- End piece of a small sliding-cross coupling between a servo motor's shaft and its encoder. The same piece serves both ends, so 40,000 are needed a year.
- Shaft ends: 5.95 mm across and 4 mm long, with a flat 2.47 mm from the axis. The flat is 3.8 mm long, and the last 0.2 mm at the root is round.
- Mating slider: a ring of 19 mm bore and 23 mm outside, with a slot right across its face. Sprung on one side, the slot takes a 4 mm driving feature.
- The two hubs face each other 3.5 mm apart, each with 4 mm of length.
- It turns at up to 3000 rpm and carries only the drag of two small bearings and, as the motor speeds up or brakes, the inertia of the encoder's spindle and its small glass disc. On the encoder's side it also holds back 19 N of bearing preload.
- No play is allowed between hub and shaft, and no screw can be reached.

Torque is tiny here; angle is what counts. The piece has the same outline through its whole thickness, so it can be pressed and sintered to size in steel, flat and all, with no machining.

The body is 14 mm across and 4 mm thick. Two wings, 4 mm wide, span 23 mm and reach the slider's ring at its outer edge. There a given error in the slot turns the encoder least.

The bore is 6 mm with a flat 2.5 mm from the axis. The flat sets the angle, and retaining compound fills the last 0.03 mm and holds the preload, so no screw is needed. Both mouths are relieved by a cone 0.4 mm deep, from 3.6 to 3.2 mm radius. Without that, the flat in the bore would jam on the 0.2 mm of round at the shaft's root. With both ends relieved, the hub fits either way round.

The model, in FreeCAD:

```python
"""Coupling hub. Both mouths of its bore are relieved: they lead the stub in, and clear its root."""

import FreeCAD as App
import Part
from FreeCAD import Vector

COUPLING_BORE, COUPLING_D, COUPLING_T, WING_W, WING_SPAN = 6, 14, 4, 4, 23
COUPLING_FLAT, HUB_FLAT_R, HUB_RELIEF, HUB_LAND = 2.5, 0.3, 0.4, 0.2  # each hub is driven by a flat, and bonded


def upright_edges(shape):
    """The edges of a COUPLING_T thick plate that run through its thickness."""
    return [e for e in shape.Edges if abs(e.CenterOfMass.z - COUPLING_T / 2) < 1e-4]


def hub_body():
    disc = Part.makeCylinder(COUPLING_D / 2, COUPLING_T)
    wings = Part.makeBox(WING_SPAN, WING_W, COUPLING_T, Vector(-WING_SPAN / 2, -WING_W / 2, 0))
    shape = disc.fuse(wings).removeSplitter()
    # the wings' corners and their roots on the disc
    edges = [e for e in upright_edges(shape) if abs(abs(e.CenterOfMass.y) - WING_W / 2) < 1e-4]
    return shape.makeFillet(0.5, edges)


def hub_bore():
    shape = Part.makeCylinder(COUPLING_BORE / 2, COUPLING_T)
    beyond_flat = Part.makeBox(COUPLING_BORE, 2 * COUPLING_BORE, COUPLING_T, Vector(COUPLING_FLAT, -COUPLING_BORE, 0))
    shape = shape.cut(beyond_flat)
    edges = [e for e in upright_edges(shape) if abs(e.CenterOfMass.x - COUPLING_FLAT) < 1e-4]
    return shape.makeFillet(HUB_FLAT_R, edges)


land = COUPLING_BORE / 2 + HUB_LAND
hub = hub_body().cut(hub_bore())
for face, way in ((0, 1), (COUPLING_T, -1)):
    hub = hub.cut(Part.makeCone(land + HUB_RELIEF, land, HUB_RELIEF, Vector(0, 0, face), Vector(0, 0, way)))

result = hub
Part.show(result)
```
